This frame carries every other piece of a plug-in optical transceiver. 500,000 a year, no finish machining. In mm: x back from the cage stop, y from the middle, d inward from the underside.
- Sleeve, 13.25 x 8.2 inside, slid on from behind: ears bear at x 47.3, lances at x 4.2, y ±6.15.
- LC ports: 4.69 square, y ±3.125, d 4.45, catch x -7.
- Optics: 2.9 barrels; ground plate seats at x 4.8; retainer pushes 18 N rearward at x 6.05.
- Latch: 1.3 rods, x -1.6, d -0.25, 7.7 over tips; 90 N rearward.
- Latch spring: 1.5 diameter, x 2.9, d 0.9 to 4.9.
- Bail: 1.4 eyes, x -6.9, d 0.6, 12.8 between arms; heels stop at d 1.4; when shut, its spring finger's front edge is at x -4.7, d 9.5 to 9.9.
- Board: seat d 3.25; 1.0 edge notches x 33.6; M1.6 screw x 28.
- Chip pad: 5 square, x 22.8, d 4.15 to 5.3.
- Host's connector, from the rear: 11.9 clear between the rails from x 36.7.
- Nose room: 14 wide, 10 long.

So many seats in one piece, with no machining, call for a die casting. Hot-chamber zinc fills thin walls; nickel protects it.

The rear is a tray with a 0.74 floor, open to the underside so that board and optics go in from there: lowered tail up, 6.2 behind their place, then slid forward into the barrel holes and laid flat. Outer faces draft 0.5 degrees both ways from one parting line. The ports and the latch's tunnel open forward, so one slide cores them. The bail's pins jut from the nose's sides, 5.2 nearer the underside than the parting line, and would lock in the die; a slide at each side must form them.

Draft narrows each port by 0.18 from its mouth to x 1.75. A mouth 4.81 square would end at 4.63, 0.06 under size, and a key slot 2.8 wide at 2.62, 0.08 under its 2.7, so a plug could bind. Both mouths are therefore 0.1 larger, 4.91 and 2.9, which leaves 4.73 and 2.72 at the end. The gap between the catches for the plug's ears is widened by 0.1 too, to stay clear of the key slot.

The rod slots are closed at the rear, where the 90 N arrives. A 0.65 high nib staked up ahead of each rod shuts it in. The spring's well sits between the barrel holes, in solid metal.

The bail's pins are ramped at the front so that its arms spring over them. Three posts back the retainer. Two 0.9 pegs place the board, a boss takes the screw, and a pedestal rises to the chip's pad. The rear end tapers 0.3 over 1.0 mm to lead the sleeve on, and a sloping shoulder in each side gives the lance a wedge.

The part in FreeCAD (millimetres):

```python
"""Body, lying on its back: x and y are the brief's, and z = 10.6 - d, so the underside is up."""

import FreeCAD as App
import Part
from FreeCAD import Vector
from math import radians, tan

LENGTH, WIDTH, HEIGHT = 47.5, 13.65, 8.6
OPENING_W, ROOF = 11.9, 2.0
BELLY = ROOF + HEIGHT
SHELL_T = 0.2
OPENING_X = 35.9
EAR_Y = 4.1
LOCK_X, NECK_Y = 4.2, 6.15  # the foot of the body's sloping shoulder, against which the lance is wedged
PORT, PORT_PITCH, PORT_END = 4.69, 6.25, 1.75
AXIS_Z, CATCH_X = BELLY - 4.45, -7.0
KEY_W, KEY_Z, EARS_W, EARS_Z = 2.7, AXIS_Z - 3.85, 4.5, AXIS_Z - 3.3
KEY_END_Z = AXIS_Z - 2.8  # the key slot follows the plug's latch, and stays closed under the sleeve's spring leaves
PORT_Y = (-PORT_PITCH / 2, PORT_PITCH / 2)  # transmit, receive
DRAFT, CORE_DRAFT, CAST_R, PARTING = 0.5, 2, 0.3, ROOF + 2.8
FIT, LEAD_IN = 0.06, (1.0, 0.3)  # the sleeve's play a side, and the taper that leads it on
BODY_Y, BODY_END = WIDTH / 2 - SHELL_T - FIT, LENGTH - SHELL_T
BODY_LOW, BODY_HIGH = ROOF + SHELL_T + FIT, BELLY - SHELL_T - FIT
NOSE_X, CHEEK_X, NECK_X, BROW_X = -8.6, -4.6, -1.1, -3.8
NOSE_Y, CHEEK_Y = 6.25, 6.95
NOSE_LOW, NECK_LOW, CHEEK_HIGH = ROOF - 0.5, ROOF + 0.45, BELLY + 1.85
RIB_X, DECK = (1.2, 2.4), BELLY - 0.32
BRIDGE_X, TUNNEL_W, TUNNEL_HIGH = (-2.5, -0.7), 6.4, BELLY + 1.2
WALL_X, TRAY_Y, FLOOR = 4.8, 5.8, ROOF + 1
BAY_X, LEDGE_Y, POST_Y, RIB_Y = (7.35, 17.9), 4.95, 5.35, 6.2
RAIL_X, RAIL_Z = (34.6, 40.3, 46.2), ROOF + 4
LAND_Y, SILL_X = 2.9, BODY_END - 0.8
PLAN = [(NOSE_X, NOSE_Y), (CHEEK_X, NOSE_Y), (CHEEK_X, CHEEK_Y), (NECK_X, CHEEK_Y), (NECK_X, NECK_Y),
        (RIB_X[0], NECK_Y), (RIB_X[0], BODY_Y), (RIB_X[1], BODY_Y), (RIB_X[1], NECK_Y), (LOCK_X, NECK_Y), (LOCK_X + 0.2, BODY_Y),
        (BODY_END - LEAD_IN[0], BODY_Y), (BODY_END, BODY_Y - LEAD_IN[1])]
BAIL_X = -6.9
BAIL_Z = BELLY - 0.6
BAIL_Y = 6.8
BAIL_T = 0.4
PIN_D = 1.3
PIN_Y = 6.9
LUG_R = 1.3
PAD_X = (-1.1, 0.8)
JOG_Y = 3.85
LUG_Y = JOG_Y + BAIL_T + (PIN_Y - BAIL_Y + BAIL_T) + 0.1  # the inward jog of the bail's arm has room while the arm springs over its pin
GRIP_GAP = 0.4
GRIP_Z = NOSE_LOW - GRIP_GAP - BAIL_T - BAIL_Z
STEP_Z = BAIL_Z - PAD_X[1]
CLICK_X = (2.2, 3.5)
BUMP_X, BUMP_Y, BUMP_H, BUMP_RAMP = BAIL_X + CLICK_X[0] + 0.45, (-0.1, 0.8), 0.8, 50  # its ramp stands 0.1 into the shut bail's finger
BUMP_TIP = BUMP_X - BUMP_H / tan(radians(BUMP_RAMP))
BUMP = [(BUMP_X, NOSE_LOW), (BUMP_TIP, NOSE_LOW - BUMP_H), (BUMP_TIP - 0.2, NOSE_LOW - BUMP_H), (BUMP_X - 1.2, NOSE_LOW)]
ROD_X, ROD_Z, ROD_D, ROD_Y = -1.6, BELLY + 0.25, 1.3, 3.85
SLOT_Y, SLOT_Z = (TUNNEL_W / 2 + 0.05, ROD_Y + 0.1), ROD_Z - ROD_D / 2 - 0.16
NIB_X, NIB_L, NIB_H, SKIVE = ROD_X - ROD_D / 2 - 0.05, 0.6, 0.65, 0.17  # staked up from each slot's floor, it shuts the rod in
TONGUE_W = 3.85
TONGUE_T = 0.9
CHANNEL = [(BRIDGE_X[1], STEP_Z + 0.06), (0.3, STEP_Z + 0.06), (WALL_X + 0.3, BELLY - 2.25)]  # its floor stays over the ports
SPRING_X = 2.9
SPRING_D = 1.5
SPRING_L = 4.0
WELL_Z = BELLY - TONGUE_T - SPRING_L
SHIELD_T = 0.15
RELIEF_Y, RELIEF_Z = 3.7, BELLY - 0.75
SNOUT_D = 2.9
FLANGE_X = (WALL_X + SHIELD_T, 5.6)
FORK_T = 0.2
FORK_BOW = 0.25
POST_HIGH = BELLY - 1.1
BOARD_T = 1.0
BOARD_Z = BELLY - 2.25 - BOARD_T
SHOULDER_X = 35.0
CHIP_X, CHIP, CHIP_T = 22.8, 5.0, 0.9
GAP_PAD_T = 1.5
GAP_PAD_SQUEEZE = 0.35
PEDESTAL, PEDESTAL_Z = CHIP / 2 + 0.3, BOARD_Z - CHIP_T - GAP_PAD_T + GAP_PAD_SQUEEZE
SCREW_X = 28.0
BOSS_D = 3.4
PILOT_D, PILOT_DEPTH = 1.45, 3.6  # cored, for a thread-rolling screw
PEG_X = 33.6
PEG_Y = 5.6
PEG_D = 0.9


def mirrored(half):
    """Half an outline and its image across the first axis."""
    return half + [(u, -v) for u, v in reversed(half)]


def across(shape):
    """The image of a shape on the other side of the x-z plane."""
    return shape.mirror(Vector(0, 0, 0), Vector(0, 1, 0))


def polygon(points):
    """A flat face on a closed ring of points."""
    return Part.Face(Part.makePolygon(points + points[:1]))


def block(x0, x1, y0, y1, z0, z1, taper=0):
    """A block between two corners, narrowing from z0 to z1."""
    if taper:
        return drafted([(x0, y0), (x0, y1), (x1, y1), (x1, y0)], z0, z1, taper)
    return Part.makeBox(x1 - x0, y1 - y0, z1 - z0, Vector(x0, y0, z0))


def prism(points, y0, y1):
    """An x-z outline, extruded from y0 down to y1."""
    return polygon([Vector(x, y0, z) for x, z in points]).extrude(Vector(0, y1 - y0, 0))


def drafted(points, z0, z1, angle=DRAFT):
    """A prism on a clockwise x-y outline at z0, narrowing toward z1 with sharp corners."""
    inset = abs(z1 - z0) * tan(radians(angle))
    near = [Vector(x, y, z0) for x, y in points]
    inward = [(b - a).cross(Vector(0, 0, 1)).normalize() for a, b in zip(near, near[1:] + near[:1])]
    far = [p + (m + n) * (inset / (1 + m.dot(n))) + Vector(0, 0, z1 - z0)
           for p, m, n in zip(near, inward[-1:] + inward, inward)]
    sides = [[a, b, d, c] for a, b, c, d in zip(near, near[1:] + near[:1], far, far[1:] + far[:1])]
    shell = Part.Shell([polygon(ring) for ring in [near, far, *sides]])
    if shell.Volume < 0:
        shell.reverse()
    return Part.makeSolid(shell)


def rounded(centres, z0, z1, r0, r1):
    """A prism with equal arcs about its corner centres, counterclockwise from +x, of radius r0 at z0 and r1 at z1."""
    turn = 360 / len(centres)
    wires = []
    for z, r in [(z0, r0), (z1, r1)]:
        arcs = [Part.makeCircle(r, Vector(x, y, z), Vector(0, 0, 1), i * turn, (i + 1) * turn)
                for i, (x, y) in enumerate(centres)]
        sides = [Part.makeLine(a.Vertexes[-1].Point, b.Vertexes[0].Point) for a, b in zip(arcs, arcs[1:] + arcs[:1])]
        wires.append(Part.Wire([edge for pair in zip(arcs, sides) for edge in pair]))
    return Part.makeLoft(wires, True, True)


def from_nose(shape, z=0):
    """Turn a shape that rises from the x-y plane to run along x from the nose; its x and y become y and z."""
    shape.Placement = App.Placement(Vector(NOSE_X, 0, z), App.Rotation(Vector(1, 1, 1), 120))
    return shape


def tunnel():
    """The latch's way under the bridge, with a slot for each pivot rod; the rod bears on its roof and its end."""
    low, high = STEP_Z - 0.02, TUNNEL_HIGH + 0.06
    room = from_nose(block(-TUNNEL_W / 2 - 0.08, TUNNEL_W / 2 + 0.08, low, high, 0, -NOSE_X, DRAFT))
    x, y, z, r = ROD_X - 0.06, -SLOT_Y[1], ROD_Z - 0.06, ROD_D / 2 + 0.1
    end = Part.Arc(Vector(x, y, z + r), Vector(x + r, y, z), Vector(x, y, z - r)).toShape()
    sides = Part.makePolygon([Vector(x, y, z - r), Vector(CHEEK_X, y, z - r),
                              Vector(CHEEK_X, y, z + r), Vector(x, y, z + r)])
    slot = Part.Face(Part.Wire([end] + sides.Edges)).extrude(Vector(0, 2 * SLOT_Y[1], 0))
    return room.fuse(slot)


def port():
    """One LC port: square guide, key slot, way for the plug's ears, seat for the lens barrel."""
    # Draft takes 0.18 off the widths of guide and key slot by PORT_END, so their mouths are larger by more than that
    depth = PORT_END - NOSE_X
    c = (PORT + 0.22) / 2 - CAST_R
    room = from_nose(rounded([(c, c), (-c, c), (-c, -c), (c, -c)], 0, depth,
                             CAST_R, CAST_R - depth * tan(radians(DRAFT))), AXIS_Z)
    key = from_nose(block(-KEY_W / 2 - 0.1, KEY_W / 2 + 0.1, KEY_Z - 0.05, AXIS_Z, 0, depth, DRAFT))
    ramp = [(BROW_X - 1, 0), (BROW_X - 1, KEY_Z - 0.2), (PORT_END, KEY_END_Z), (PORT_END, 0)]
    ears = block(NOSE_X, CATCH_X, -EARS_W / 2, EARS_W / 2, EARS_Z, AXIS_Z)
    seat = Part.makeCone(SNOUT_D / 2 + 0.25, SNOUT_D / 2 + 0.05, WALL_X - PORT_END,
                         Vector(PORT_END, 0, AXIS_Z), Vector(1, 0, 0))
    return room.fuse(key.cut(prism(ramp, KEY_W, -KEY_W))).fuse(ears).fuse(seat).removeSplitter()


staked = True

# Plan, drafted both ways from the parting
body = drafted(mirrored(PLAN), PARTING, CHEEK_HIGH).fuse(drafted(mirrored(PLAN), PARTING, NOSE_LOW))

# Side view: cut away over the deck and the rails, and under the nose and the tray
for waste in [
    [(0, CHEEK_HIGH), (0, DECK), (WALL_X + 0.3, DECK), (WALL_X + 0.3, BODY_HIGH),
     (BAY_X[0] - LEAD_IN[0], BODY_HIGH), (BAY_X[0], BODY_HIGH - LEAD_IN[1]),
     (BAY_X[0] + 0.1, PARTING), (BAY_X[1], PARTING), (BAY_X[1] + 0.5, BODY_HIGH), (RAIL_X[0], BODY_HIGH),
     (RAIL_X[1], RAIL_Z), (RAIL_X[2], RAIL_Z), (RAIL_X[2], PARTING), (LENGTH, PARTING), (LENGTH, CHEEK_HIGH)],
    [(NECK_X - 0.03, 0), (NECK_X - 0.03, ROOF + 0.1), (0.15, NECK_LOW), (PORT_END, NECK_LOW), (LOCK_X, BODY_LOW),
     (BODY_END - LEAD_IN[0], BODY_LOW), (BODY_END, BODY_LOW + LEAD_IN[1]), (BODY_END, 0)],
    [(NOSE_X, NOSE_LOW), (NOSE_X, NOSE_LOW + 0.5), (NOSE_X + 0.5, NOSE_LOW)],
]:
    body = body.cut(prism(waste, WIDTH, -WIDTH))
body = body.cut(block(NOSE_X, CHEEK_X + 0.07, -WIDTH, WIDTH, STEP_Z, CHEEK_HIGH))

# Chamfers along the cheeks and under the shell's corners
for x0, x1, y, z, size in [(CHEEK_X, NECK_X, CHEEK_Y, CHEEK_HIGH, 0.8), (CHEEK_X, NECK_X, CHEEK_Y, NOSE_LOW, 0.35),
                           (RIB_X[0], LENGTH, BODY_Y, BODY_HIGH, 0.22), (RIB_X[0], LENGTH, BODY_Y, BODY_LOW, 0.22)]:
    for side in (y, -y):
        diamond = polygon([Vector(x0, side + size, z), Vector(x0, side, z + size),
                           Vector(x0, side - size, z), Vector(x0, side, z - size)])
        body = body.cut(diamond.extrude(Vector(x1 - x0, 0, 0)))

# Room for the bail's knees; its detent bump, its lugs, and its pins with a lead-in at the front
knee = [(CHEEK_X, PARTING), (CHEEK_X, BAIL_Z + GRIP_Z), (BROW_X + 0.1, BAIL_Z + GRIP_Z)]
body = body.cut(prism(knee, CHEEK_Y, NOSE_Y)).cut(prism(knee, -NOSE_Y, -CHEEK_Y))
body = body.fuse(prism(BUMP, BUMP_Y[1], BUMP_Y[0]))
lug = block(NOSE_X + 0.1, BAIL_X + LUG_R, LUG_Y, NOSE_Y - 0.05, STEP_Z, BAIL_Z + LUG_R)
lug = lug.makeFillet(LUG_R, [e for e in lug.Edges if e.BoundBox.ZMin > BAIL_Z and e.BoundBox.XLength < 0.1])
pin = Part.makeCylinder(PIN_D / 2, 1, Vector(BAIL_X, PIN_Y, BAIL_Z), Vector(0, -1, 0))
lead_in = polygon([Vector(BAIL_X - PIN_D / 2, BAIL_Y - BAIL_T, 0), Vector(BAIL_X, PIN_Y, 0),
                   Vector(BAIL_X - PIN_D / 2, PIN_Y, 0)]).extrude(Vector(0, 0, BELLY + 1))
lug = lug.fuse(pin).cut(lead_in)
body = body.fuse(lug).fuse(across(lug))

# Bridge, latch channel, rod slots and spring well
body = body.cut(tunnel())
if staked:
    nib = [(NIB_X, SLOT_Z), (NIB_X, SLOT_Z + NIB_H), (NIB_X - NIB_L / 2, SLOT_Z + NIB_H), (NIB_X - NIB_L, SLOT_Z)]
    body = body.fuse(prism(nib, SLOT_Y[1], SLOT_Y[0])).fuse(prism(nib, -SLOT_Y[0], -SLOT_Y[1]))
    body = body.cut(block(CHEEK_X, NIB_X - NIB_L, -SLOT_Y[1], SLOT_Y[1], SLOT_Z - SKIVE, SLOT_Z))
for x0, x1 in [(CHEEK_X, BRIDGE_X[0]), (BRIDGE_X[1], 0)]:
    body = body.cut(block(x0, x1, -TUNNEL_W / 2, TUNNEL_W / 2, CHEEK_HIGH - 1, CHEEK_HIGH))
pad = block(0.1, 1.4, TONGUE_W / 2 + 0.2, RELIEF_Y, DECK, BELLY)
pad = pad.makeFillet(0.3, [e for e in pad.Edges if e.BoundBox.ZLength > 0.1])
body = body.fuse(pad).fuse(across(pad))
channel = drafted(mirrored([(BRIDGE_X[1], TONGUE_W / 2 + 0.1), (WALL_X + 0.3, TONGUE_W / 2 + 0.1)]),
                  BELLY - 2.5, BELLY + 0.5, -CORE_DRAFT)
body = body.cut(prism(CHANNEL + [(CHANNEL[-1][0], BELLY), (BRIDGE_X[1], BELLY)], TONGUE_W, -TONGUE_W).common(channel))
body = body.cut(Part.makeCone(SPRING_D / 2 + 0.06, SPRING_D / 2 + 0.13, SPRING_L, Vector(SPRING_X, 0, WELL_Z)))

# LC ports, and the windows whose front edges catch the plugs' ears
window = drafted(mirrored([(NOSE_X - 1, KEY_W / 2 + 0.11), (CATCH_X, KEY_W / 2 + 0.11),
                           (CATCH_X, EARS_W / 2), (BROW_X, EARS_W / 2)]), PARTING, NOSE_LOW, -DRAFT)
for y in PORT_Y:
    body = body.cut(port().translated(Vector(0, y, 0))).cut(window.translated(Vector(0, y, 0)))

# Tray, and the reliefs in which the ground spring's fingers flex
tray = block(WALL_X - 0.055, SILL_X, -TRAY_Y - 0.07, TRAY_Y + 0.07, BELLY, FLOOR, DRAFT)
body = body.cut(tray.makeFillet(CAST_R, [e for e in tray.Edges
                                         if e.BoundBox.ZMax < FLOOR + 0.1 and e.BoundBox.YLength < 0.1]))
relief = [(0, BELLY), (0, RELIEF_Z), (WALL_X - 0.3, RELIEF_Z), (WALL_X, RELIEF_Z - 0.3), (WALL_X, BELLY)]
body = body.cut(prism(relief, CHEEK_Y, RELIEF_Y)).cut(prism(relief, -RELIEF_Y, -CHEEK_Y))

# Posts behind the retainer, board ledges, chip pedestal and rear lands
post = FLANGE_X[1] + FORK_T + FORK_BOW, BAY_X[0]
for high, angle, *foot in [(POST_HIGH, DRAFT, *post, POST_Y, RIB_Y), (POST_HIGH, DRAFT, *post, -0.85, 0.85),
                           (BOARD_Z, CORE_DRAFT, BAY_X[1] + 0.6, SHOULDER_X + 0.4, LEDGE_Y, RIB_Y),
                           (PEDESTAL_Z, CORE_DRAFT, CHIP_X - PEDESTAL, SCREW_X, -PEDESTAL, PEDESTAL),
                           (PARTING, CORE_DRAFT, SHOULDER_X, RAIL_X[2] - 0.6, LAND_Y, RIB_Y),
                           (PARTING, CORE_DRAFT, SHOULDER_X, SILL_X + 0.3, LAND_Y, EAR_Y)]:
    rest = block(*foot, FLOOR, high, angle)
    body = body.fuse(rest)
    if foot[2] > 0:
        body = body.fuse(across(rest))

# Screw boss, and the fillets round the floor
body = body.fuse(Part.makeCone(BOSS_D / 2 + 0.05, BOSS_D / 2 - 0.1, BOARD_Z - FLOOR,
                               Vector(SCREW_X, 0, FLOOR))).removeSplitter()
floor = max([f for f in body.Faces if isinstance(f.Surface, Part.Plane) and abs(f.Surface.Axis.z) > 0.9999
             and abs(f.CenterOfMass.z - FLOOR) < FIT], key=lambda f: f.Area)
body = body.makeFillet(CAST_R, [e for e in floor.Edges if e.CenterOfMass.x > BAY_X[1] + 1])
body = body.cut(Part.makeCone(PILOT_D / 2 - 0.04, PILOT_D / 2 + 0.02, PILOT_DEPTH,
                              Vector(SCREW_X, 0, BOARD_Z - PILOT_DEPTH)))

# Pegs for the board, with a lead-in
for z, high, taper in [(BOARD_Z, BOARD_T - 0.2, 0), (BOARD_Z + BOARD_T - 0.2, 0.3, 30)]:
    for s in (1, -1):
        y = s * (PEG_Y + 0.2)
        body = body.fuse(rounded([(PEG_X, y + 0.2), (PEG_X, y - 0.2)], z, z + high,
                                 PEG_D / 2, PEG_D / 2 - high * tan(radians(taper))))

# The rails step back for the host's connector, and flare at their ends
opening = mirrored([(OPENING_X, TRAY_Y - 0.1), (OPENING_X + 0.8, OPENING_W / 2), (RAIL_X[2] - 0.6, OPENING_W / 2),
                    (RAIL_X[2] + 0.1, OPENING_W / 2 + 0.25)])
body = body.cut(drafted(opening, PARTING, BELLY, -DRAFT))

result = body.removeSplitter()
Part.show(result)
```
